Design the piston for a double-acting air cylinder, bore 25 mm, stroke 25 mm, 500 mm/s, up to 8 bar. Datum: the rod's shoulder, z rearward.

The rod is 15.94 mm ahead of the shoulder. Behind it comes a 14.05 mm seat, 24 mm long, then a groove of 12.8 mm diameter, 3 mm long, then a 13.8 mm collar. The piston slides on from the collar's side. It pushes the rod forward with 328 N and pulls it back with 233 N.

It carries two lip seals 25 x 19 x 3.2, a split guide band 25 x 22 x 7.8, and two magnet half rings, 21.8 outside, 18.1 inside and 3.8 long, which fit under the band. Cushion rings, 17 mm inside and 21 mm outside, stop it at both ends. Anything behind the 24 mm seat must fit inside the rear one. 1,200 a year.

The forward push goes straight into the rod's shoulder: 328 N on about 23 mm² is 14 MPa, so 6061 aluminium is strong enough and keeps the moving mass low. The part is turned.

The body is 24 mm long and 24.4 mm across, 0.3 mm a side off the bore, so that only band and seals touch. A seal groove lies 2 mm from each end. The band's groove, 8 mm wide, is in the middle, with a deeper 4 mm groove in its floor for the magnets. The band then covers them.

For the return pull I use the rod's groove. A skirt with a 1 mm wall stands out behind the body. After the 14 mm bore is pressed on the seat, the skirt is rolled 0.6 mm inward into the groove. It needs no nut or thread, and at 16 mm across it passes inside the rear cushion.

The model, in CadQuery:

```python
"""Piston, drawn as it sits on the rod, with its skirt already rolled into the groove.

Turn it to the shape that crimp = 0 gives: a straight skirt, 14 mm inside, which passes over the rod's collar.
The skirt is rolled in after the piston is pressed on.
"""

import cadquery as cq

BORE = 25
EDGE, LEAD = 0.3, 0.5  # a broken edge, a lead-in
PISTON_L = 24
PISTON_D = 24.4
SEAT_D = 14
SKIRT_D = 16
SKIRT_L = 3
CRIMP = 0.6
SEAL_ROOT = 19
SEAL_GROOVE = 3.5
PISTON_LAND = 2
BAND_D, BAND_L, MAGNET_D, MAGNET_L = 22, 8, 18, 4


def groove(root, rim, z, width):
    return cq.Workplane("XY", origin=(0, 0, z)).circle(rim / 2).circle(root / 2).extrude(width)


PISTON_GROOVES = [(SEAL_ROOT, PISTON_LAND, SEAL_GROOVE), (BAND_D, (PISTON_L - BAND_L) / 2, BAND_L), (MAGNET_D, (PISTON_L - MAGNET_L) / 2, MAGNET_L),
                  (SEAL_ROOT, PISTON_L - PISTON_LAND - SEAL_GROOVE, SEAL_GROOVE)]


def piston_section(crimp):
    end = PISTON_L + SKIRT_L - 0.1
    return [
        (SEAT_D / 2 + LEAD, 0),
        (PISTON_D / 2 - EDGE, 0),
        (PISTON_D / 2, EDGE),
        (PISTON_D / 2, PISTON_L - EDGE),
        (PISTON_D / 2 - EDGE, PISTON_L),
        (SKIRT_D / 2, PISTON_L),
        (SKIRT_D / 2 - crimp, end),
        (SEAT_D / 2 - crimp, end),
        (SEAT_D / 2, PISTON_L),
        (SEAT_D / 2, LEAD),
    ]


crimp = CRIMP

piston = cq.Workplane("XZ").polyline(piston_section(crimp)).close().revolve(360, (0, 0, 0), (0, 1, 0))
for root, z, width in PISTON_GROOVES:
    piston = piston.cut(groove(root, BORE, z, width))

result = piston
```
